Design the sliding member that carries a track's front idler and lets the track be tensioned. It moves fore and aft in a fixed square guide of 43 mm inside width and 215 mm length, whose seam and paint are left as they come. A 10 mm thick fork plate is welded to its front end, 40 mm ahead of the guide's mouth with a new track and up to 50 mm with a worn one, and must be able to draw back to the mouth. A 6 mm thrust plate closes the rear end, where an M16 screw pushes on the axis. The idler's axle lies 142 mm ahead of the mouth with a new track, and up to 152 mm with a worn one. In reverse at peak torque the track pulls on it with 3.7 kN rearward and 1.3 kN downward. Mud gets in; 600 are needed a year.

Sliding without turning suggests a square section, and sawn tube needs no machining. I take 40 × 40 × 4 mm S235. In the 43 mm guide it has 3 mm of play, which swallows the weld seam, both tubes' tolerance and the powder coat. The idler can therefore nod and swing slightly, by 3 mm in 140 mm, or about a degree. About the stem's own axis it can lean further: the tube's 8 mm corner radii let it turn until 24 mm × (cos θ + sin θ) + 16 mm = 43 mm, which is nearly 8° either way. A tight track pulls the stem's flat underside on to the guide and so rights it; a slack one lets the idler lean, so the track must be kept tight.

The length is 190 mm. With a new track 150 mm stays inside the guide, with a worn one at least 140 mm; drawn back to the mouth, all of it does.

The downward pull bends the stem most at the guide's mouth, with a worn track: 1,300 N × 152 mm / 5,540 mm³ = 36 MPa. The rearward pull adds 3,700 / 535 mm² = 7 MPa. Both ends are cut square, so the thrust plate and fork plate sit flat for welding, and the screw's push passes straight down the walls.

The part in build123d (millimetres):

```python
"""Fork stem, placed as with a new track: x points forward along its axis, and the guide's mouth is at x = 385."""

import math
from build123d import *

TUBE, TUBE_WALL = 50, 3
STEM = 40
STEM_WALL = 4
STEM_REAR = 235
FORK_X = 425


def polar(r, angle, x=0, y=0):
    return x + r * math.cos(math.radians(angle)), y + r * math.sin(math.radians(angle))


def box_section(w, h, wall):
    with BuildSketch() as section:
        RectangleRounded(w, h, 2 * wall)
        RectangleRounded(w - 2 * wall, h - 2 * wall, wall, mode=Mode.SUBTRACT)
    return section.sketch


def sawn(start, end, mitres=(0, 0), w=TUBE, h=TUBE, wall=TUBE_WALL):
    """Box tube along x; a mitre moves the cut along x with y."""
    with BuildPart() as tube:
        extrude(Plane.YZ.offset(start - w) * box_section(w, h, wall), end - start + 2 * w)
        for x, mitre, keep in zip((start, end), mitres, (Keep.TOP, Keep.BOTTOM)):
            split(bisect_by=Plane((x, 0, 0), z_dir=(*polar(1, -mitre), 0)), keep=keep)
    return tube.part


with BuildPart() as stem:
    add(sawn(STEM_REAR, FORK_X, w=STEM, h=STEM, wall=STEM_WALL))

result = stem.part
```
